The back of a 690 V breaker, 107 x 165 mm, lies flat on an earthed steel plate. Screw heads in that back are live, and this part separates them from the plate. It must stand an 8 kV impulse and reach at least 8 mm past each screw's recess.

From the centre of the back, x across and y toward the line end, the recesses are:
9 mm wide at x 0 and ±35, y 41.5;
8.5 mm wide at x 0 and ±35, y −59.3;
6.4 mm wide at x ±13, y −26 and 22.

Mounting screws pass through 5 mm holes at x ±17.5, y ±63, which must stay free. The back can be sunk by 0.7 mm for this part, and the breaker must still bear on the plate with its own back. It is fitted by hand once all the screws are tight. Make 60,000 yearly.

One sheet over all ten screws is quicker to fit than ten caps, and leaves none to forget. Polyester film with adhesive is die cut to a flat outline.

At 0.5 mm thick, the film sees 8 kV / 0.5 mm = 16 kV/mm in the impulse, well within what polyester withstands. It also lies 0.2 mm below the surface in the 0.7 mm recess, so the breaker's back takes the mounting force.

The sheet runs from y −72 to y 58. The upper edge stops short of the line-end mounting holes, so no cut is needed there. At the load end the mounting holes lie between the live screws. Two slots, 9.6 mm wide and open to the edge, go round them and still leave 8.4 mm of film beside each screw recess. The lower edge keeps the same 8.4 mm.

The sheet is 96 mm wide over most of its length, and up to 106 mm near the line-end screws.

CAD program (FreeCAD, mm):

```python
"""Back insulator."""

import math

import FreeCAD as App
import Part
from FreeCAD import Vector

INSULATOR_T = 0.5


def mirrored(half):
    """The whole of an outline that is symmetric about x = 0."""
    return half + [(-c[0], *c[1:]) for c in reversed(half)]


def outline(corners):
    """The face within square corners (x, y, radius); a corner without a radius stays sharp."""
    points = [Vector(c[0], c[1], 0) for c in corners]
    bends = []
    for i, p in enumerate(points):
        r = sum(corners[i][2:])
        u = (points[i - 1] - p).normalize()
        v = (points[(i + 1) % len(points)] - p).normalize()
        middle = p + (u + v) * (r * (1 - math.sqrt(0.5)))
        bends.append((r, p + u * r, middle, p + v * r))
    edges = []
    for i, (r, start, middle, end) in enumerate(bends):
        edges.append(Part.LineSegment(bends[i - 1][3], start).toShape())
        if r:
            edges.append(Part.Arc(start, middle, end).toShape())
    return Part.Face(Part.Wire(edges))


INSULATOR = mirrored([(12.7, -72, 1), (12.7, -58, 1), (22.3, -58, 1), (22.3, -72, 1), (48, -72, 2), (48, 29, 1), (53, 29), (53, 42), (51.4, 42, 0.5), (51.4, 58, 2)])

result = outline(INSULATOR).extrude(Vector(0, 0, INSULATOR_T))
Part.show(result)
```
